Forty a year, two to a hand: the fixed root of a linkage finger on a prosthetic palm. Datum: centre of the palm's seat, y to the back, z along the finger.

The palm has a level pad 13 mm wide and a pocket 8.3 (x) x 5.3 x 7.3 mm deep. The finger's fork swings 85° forward on a 2 mm screw at y = 1.5, z = 14.5. Its cheeks lie from x = ±4.3 to ±7, and at straight their heels present a flat at y = -1.5, from z = 5.4 up. Two links, each at x = ±2.2 to ±4 with eyes of 2.6 mm radius, turn on a 2 mm pin at y = -4.3, z = 13.5.

A 0.6 mm tendon comes out of the palm about 6 mm in front of centre and pulls the fork with up to 130 N. It must stay close to the knuckle as the finger closes. A 2 mm elastic passes at y = 5.5. A push of 30 N backward acts 74 mm above the knuckle.

The push decides the stop. The heels bear about 8.2 mm below the knuckle, so they press with 30 x 74 / 8.2 = 271 N. A sloped stop across the full 13 mm rises to z = 7.2 and gives the cheeks 7.9 mm²: 34 MPa, within sintered PA12's 48 but not by much.

A central blade 3.8 mm thick carries both pivots in 2.2 mm running bores. A hub fills the fork to 0.3 mm a side, and shoulders widen the blade's root, ending 0.5 mm under the links' eyes.

The tendon would bow away from the knuckle as the finger bends. A 1.2 mm slot leads it behind a half-round keeper and out over a lip, both of 2.5 mm radius, so it leaves at the blade's front, nearly 9 mm from the knuckle.

A 4 mm foot and a glued tenon of 8 x 5 x 7 mm hold it in the palm. Powder printing makes the inner slot without supports; the part lies on its side, for round pivots.

The part in CadQuery (millimetres):

```python
"""Knuckle mount."""

import cadquery as cq

RUN_D = 2.2
SIDE_PLAY = 0.3
CORD_BORE = 2.2
KNUCKLE_PIVOT, LINK_FOOT = (1.5, 14.5), (-4.3, 13.5)
BLADE_X, LINK_T, EAR_T = 1.9, 1.8, 2.7  # half the middle blade, a link, an ear of the fork
LINK_X = BLADE_X + SIDE_PLAY
EAR_X = LINK_X + LINK_T + SIDE_PLAY
FORK_X = EAR_X + EAR_T
EYE_R = 2.6
HUB_R = 2.9
HEEL_Y, HEEL_Z = -1.5, 5.4  # the fork's heel, which stops the finger at straight
HEEL_STOP_T, HEEL_STOP_TOP, SHOULDER_FRONT = 2.5, HEEL_Z + 1.8, -5.5  # the mount's stop for it slopes down to the front of the shoulders
MOUNT_W, MOUNT_FRONT, MOUNT_BACK, MOUNT_H, MOUNT_R, BLADE_TOP = 13, -7.5, 7.5, 4, 5, 22
BLADE_FRONT = MOUNT_FRONT + 0.5
FAIRLEAD_W, FAIRLEAD_R, KEEPER_Z, FAIRLEAD_TOP = 1.2, 2.5, 4.3, 11
KEEPER, FAIRLEAD_LIP = (BLADE_FRONT, KEEPER_Z), (BLADE_FRONT + FAIRLEAD_R, FAIRLEAD_TOP)
FAIRLEAD = [KEEPER, (-5, 3), (-6.8, 0), (-4.8, 0), (-3, 4), (-3, 6), (-6, 9.5), FAIRLEAD_LIP, (BLADE_FRONT, FAIRLEAD_TOP)]
TENON_W = 8
TENON_Y = (-2.5, 2.5)
TENON_L = 7
RETURN_Y = (5.5, 4.5)  # the elastic, a latex cord behind the knuckle, in mount and fork, opens it with 9 N mm against 4 of weight


def block(x, y, z):
    """A box between two values on each axis."""
    return (
        cq.Workplane("XY")
        .box(x[1] - x[0], y[1] - y[0], z[1] - z[0], centered=False)
        .translate((x[0], y[0], z[0]))
    )


def across(point, d, x0, x1):
    """A round bar along x through a point (y, z)."""
    return cq.Workplane("YZ", origin=(x0, *point)).circle(d / 2).extrude(x1 - x0)


hub_back = KNUCKLE_PIVOT[0] + HUB_R + 0.1

mount = (
    block((-MOUNT_W / 2, MOUNT_W / 2), (MOUNT_FRONT, MOUNT_BACK), (0, MOUNT_H))
    .edges("|Z and >Y")
    .fillet(MOUNT_R)
    .edges("|X and <Y")
    .fillet(0.4 * MOUNT_H)
)
tenon = block((-TENON_W / 2, TENON_W / 2), TENON_Y, (-TENON_L, 0)).faces("<Z").edges().chamfer(0.5)
blade = (
    block((-BLADE_X, BLADE_X), (BLADE_FRONT, hub_back), (MOUNT_H / 2, BLADE_TOP))
    .edges("|X and >Z")
    .fillet(4)
)
hub = across(KNUCKLE_PIVOT, 2 * HUB_R, SIDE_PLAY - EAR_X, EAR_X - SIDE_PLAY)
# shoulders under the links
shoulders = block(
    (SIDE_PLAY - EAR_X, EAR_X - SIDE_PLAY),
    (SHOULDER_FRONT, HEEL_Y),
    (MOUNT_H, LINK_FOOT[1] - EYE_R - 0.5),
)
# stop for the fork's heels
heel_stop = (
    cq.Workplane("YZ")
    .polyline([
        (SHOULDER_FRONT, MOUNT_H),
        (HEEL_Y, MOUNT_H),
        (HEEL_Y, HEEL_STOP_TOP),
        (HEEL_Y - HEEL_STOP_T, HEEL_STOP_TOP),
    ])
    .close()
    .extrude(MOUNT_W / 2, both=True)
)
mount = mount.union(tenon).union(blade).union(hub).union(shoulders).union(heel_stop)

for point in (KNUCKLE_PIVOT, LINK_FOOT):
    mount = mount.cut(across(point, RUN_D, -FORK_X, FORK_X))
mount = mount.cut(
    cq.Workplane("XY", origin=(0, RETURN_Y[0], 0)).circle(CORD_BORE / 2).extrude(MOUNT_H)
)

# the tendon's fairlead
fairlead = (
    cq.Workplane("YZ")
    .polyline(FAIRLEAD)
    .close()
    .extrude(FAIRLEAD_W / 2, both=True)
)
for point in (KEEPER, FAIRLEAD_LIP):
    fairlead = fairlead.cut(across(point, 2 * FAIRLEAD_R, -FAIRLEAD_W, FAIRLEAD_W))
mount = mount.cut(fairlead)

result = mount
```
